The spray tank needs a lid that a gloved hand can open many times a day. 500 a year.

From the neck's rim: the neck carries a 60° thread ridge of 6 mm pitch, 140 mm over the crest and 134 mm at the root, for about one and a quarter turns, ending some 3 mm below the rim. The necks come out up to 1 % over or under size. Their rim is faced flat. From 14 mm below the rim the neck widens, to 140 mm at 16 mm, where a clamp ring round it begins. A rubber ring, 135.8 × 123 × 3 mm, makes the seal and should stay in the lid. A bought vent valve needs a 6 mm hole in a 3 mm wall, with 13 mm of flat round it.

It meets undiluted pesticide and sun. The moulder has no unscrewing cores.

Pesticide decides the material: HDPE, with 2 % carbon black because plain HDPE turns brittle in the sun. It is injection moulded with 3 mm walls and a 5 mm skirt, so that about 2 mm is left behind the thread. Without an unscrewing core the thread can't be moulded, so the skirt comes out plain and the thread is chased on a lathe, with a run-out groove at its end.

One per cent of 140 mm is 0.7 mm on the radius. I give the thread 0.8 mm of play, so the largest neck still goes in. The ridge then overlaps by 2.2 mm on a true neck and 1.5 mm on the smallest.

The roof lies 2.3 mm above the rim, so the 3 mm seal is squeezed by 0.7 mm all round. The seal is a light press fit in the bore and stays there when the lid comes off. The skirt ends 14 mm down, clear of the clamp ring.

For the glove there is a bar right across, 126 mm long and 21 mm high. It is hollow, to keep the walls even, and the hollow has to end inside the seal, which begins 61.5 mm from the axis. In a 137 mm bar it would reach 65.8 mm: at each end of the bar, 11.6 mm of the seal would be pressed only on the outer 1 mm or so of the rim, and pesticide could leak there. At 126 mm the hollow ends 60.3 mm out, and the roof backs the whole seal. The vent's hole sits 28 mm off centre, beside the bar.

The part in CadQuery (millimetres):

```python
"""Filler cap. The grip bar is hollow. The thread, 140 x 6, is coarse and loose enough for a neck that is 1% off, and ends in a run-out groove."""

import math
import cadquery as cq

NECK_PITCH = 6
NECK_THREAD = 14
NECK_ROOT_D = 134
THREAD_H = 3
THREAD_TIP = 0.8
THREAD_PLAY = 0.8
THREAD_START = -11
THREAD_RELIEF = (-4.8, 0.6)
CAP_WALL = 3
CAP_D = 145.5
SEAL_SEAT = 2.3
CAP_DISC_D = 92
GRIP = (17, 126, 21)  # short enough for its hollow to end inside the seal
VENT_X = -28
VENT_D = 6
GRIP_NOTCH = (48, 3)
RELIEF_D = 141.8


def tan(degrees):
    return math.tan(math.radians(degrees))


def both_sides(points):
    """Half an outline and its mirror image in x."""
    return [*points, *((-x, y) for x, y in reversed(points))]


def half_section(points):
    """A turned outline of (radius, z) points, to be revolved about z."""
    return cq.Workplane("XZ").polyline(points).close()


def neck_thread(start, turns, play=0):
    """The ridge of the filler's 60 degree thread; with play on the radius, its groove in the cap."""
    crest, root, tip = NECK_ROOT_D / 2 + THREAD_H + play, NECK_ROOT_D / 2 - 0.3, THREAD_TIP / 2
    foot = tip + (crest - root) * tan(30)
    helix = cq.Wire.makeHelix(NECK_PITCH, turns * NECK_PITCH, root, center=cq.Vector(0, 0, start))
    return half_section(
        [(root, start - foot), (crest, start - tip), (crest, start + tip), (root, start + foot)]
    ).sweep(helix, isFrenet=True)


def cap_body(inset=0):
    """The cap as a solid, from the neck's rim; with an inset, the room under it."""
    top, low, bore = SEAL_SEAT + CAP_WALL - inset, -NECK_THREAD, NECK_ROOT_D / 2 + THREAD_PLAY
    rim = [(bore + 0.08, low), (bore - 0.08, top)] if inset else [(CAP_D / 2, low), (CAP_D / 2 - 0.2, top - 1.5), (CAP_D / 2 - 1.7, top)]
    half, floor = (GRIP_NOTCH[0] + inset) / 2, top + GRIP[2] - GRIP_NOTCH[1]
    disc = half_section(
        [(0, low), *rim, (CAP_DISC_D / 2 - inset / 2, top), (CAP_DISC_D / 2 - 2 - inset / 2, top + 2), (0, top + 2)]
    ).revolve(360, (0, 0), (0, 1))
    grip = (
        cq.Workplane("XY", origin=(0, 0, top))
        .rect(GRIP[0] - 1.8 * inset, GRIP[1] - 1.8 * inset)
        .extrude(GRIP[2], taper=5)
    )
    notch = (
        cq.Workplane("YZ")
        .polyline(both_sides([(half, floor), (half + 8, floor + 2 * GRIP_NOTCH[1])]))
        .close()
        .extrude(GRIP[0], both=True)
    )
    return disc.union(grip).faces(">Z").edges("|X").chamfer(11 - inset * 0.6).cut(notch)


low, high = THREAD_RELIEF
relief = half_section([(0, low), (RELIEF_D / 2, low), (RELIEF_D / 2, high), (0, high)]).revolve(360, (0, 0), (0, 1))
part = cap_body().cut(cap_body(CAP_WALL)).cut(relief)
for turn, share in ((-1, 1), (0, 1), (1, 0.45)):
    part = part.cut(neck_thread(THREAD_START + turn * NECK_PITCH, share, THREAD_PLAY))
vent = cq.Workplane("XY", origin=(VENT_X, 0, 0)).circle(VENT_D / 2).extrude(GRIP[2], both=True)

result = part.cut(vent)
```
